When a drone stands on the ground, this cross bar keeps a raised arm from falling. It slides along the arm, 25 mm outboard of the fold's pivot, and drops into notches in the hinge. Distances are from the bar's middle.

- Slots in the arm's two lugs, 6.1 mm wide, guide it from 7.5 to 13.5 mm on each side.
- The hinge's cheeks, with notches 6.1 mm wide, lie from 14.7 to 20.7 mm.
- A finger knob with an M4 thread, 8 mm long, seats 21 mm out at each end.
- A spring presses on the middle with up to 12 N.
- Load: someone leans on the arm's end with 100 N, 495 mm from the pivot.
- It rubs along the cheeks' rims through every fold, in disinfectant mist.
- Yearly need: 300.

A 100 N push at 495 mm becomes 1,980 N at 25 mm, half on each side. Lug and cheek centres are 7.2 mm apart, so the bar bends with 7.1 N·m. At 6 mm diameter that is 336 MPa.

Stainless steel 420 hardened to 35 HRC carries this and stays tough enough for knocks. It also resists wear from the rims. The bar is turned, hardened and ground.

The full 6 mm runs plain from knob to knob, with no groove where it bends. Beyond 21 mm each end steps down to an M4 thread, and the step gives the knob a square seat. A 3 mm relief behind the thread lets the die run out, so the knob screws home. It lies outside the cheeks, where the bar carries no bending.

The part in CadQuery (millimetres):

```python
"""Lock bar."""

import cadquery as cq

BAR_D = 6
KNOB_IN = 21
KNOB_THREAD = 7

RELIEF_D, RELIEF_W = 3, 1.5  # behind the M4 threads

r = BAR_D / 2

# The (r, z) outline of the upper half, revolved about z
half = (
    cq.Workplane("XZ")
    .polyline([
        (0, 0), (r, 0), (r, KNOB_IN), (RELIEF_D / 2, KNOB_IN),
        (RELIEF_D / 2, KNOB_IN + RELIEF_W), (2, KNOB_IN + RELIEF_W), (2, KNOB_IN + KNOB_THREAD - 0.4),
        (1.6, KNOB_IN + KNOB_THREAD), (0, KNOB_IN + KNOB_THREAD),
    ])
    .close()
    .revolve(360, (0, 0), (0, 1))
)

result = half.mirror("XY", union=True)
```
